Two supports stand inside a door-hemming fixture, each under a clamp and a locating pin. That makes 40 a year.

The support rises from a flat steel deck, which is our zero, to the underside of a 15 mm steel top plate at 380 mm. It is joined to both for good. The plate is 104 mm wide and reaches 135 mm behind the support's axis and 185 mm ahead of it. M8 screws enter it from below on the centre line, 100 and 160 mm ahead, and a key must reach them. The plate also has a 16 mm hole on the centre line, 45 mm ahead, and two of the clamp's M8 threads go through it 30 mm behind the axis, 35 mm to each side.

The clamp squeezes the door against a rest on the same plate, so that force stays in the plate. What reaches the support is the hemming roller's drag: at worst 600 N sideways on the pin, 155 mm ahead of the axis and 500 mm above the deck. The support's own give may move the pin by 0.2 mm at most.

Stiffness sets the section, not strength. I take 80 mm square tube with a 4 mm wall, in S235, sawn square to 380 mm and welded at both ends.

With 600 N at 500 mm, the tube bends by about 0.106 mm at the pin. The pin's offset of 155 mm twists it too, which adds 0.038 mm. That makes 0.14 mm of the 0.2 allowed. A 50 by 3 mm tube would bend by about 0.6 mm. The stress is only 600 × 500 / 27,800 = 11 MPa.

A closed tube suits this load, because an open channel or a flat plate would twist far more. At 80 mm wide, it leaves 12 mm of top plate on each side for the weld, and its front face ends 60 mm short of the nearer screw's axis, so a key gets in from below. The top weld can't run all round, though: the 16 mm hole cuts 3 mm into the front wall's seat, and the clamp's two threads come within 1 mm of the side faces, where the weld would spoil them. Leave out 20 mm of weld at each of the three; the 240 mm or so that remain are ample for this load. Nothing is drilled or milled in the tube; the plates carry all the holes.

CAD program (CadQuery, mm):

```python
"""Pedestal."""

import cadquery as cq

BED_TOP = 240
PEDESTAL_TUBE = 80
PEDESTAL_T = 15
PEDESTAL_TOP = 635

height = PEDESTAL_TOP - PEDESTAL_T - BED_TOP

bore = (
    cq.Workplane("XY")
    .rect(PEDESTAL_TUBE - 8, PEDESTAL_TUBE - 8)
    .extrude(height)
    .edges("|Z")
    .fillet(4)
)

result = (
    cq.Workplane("XY")
    .rect(PEDESTAL_TUBE, PEDESTAL_TUBE)
    .extrude(height)
    .edges("|Z")
    .fillet(8)
    .cut(bore)
)
```
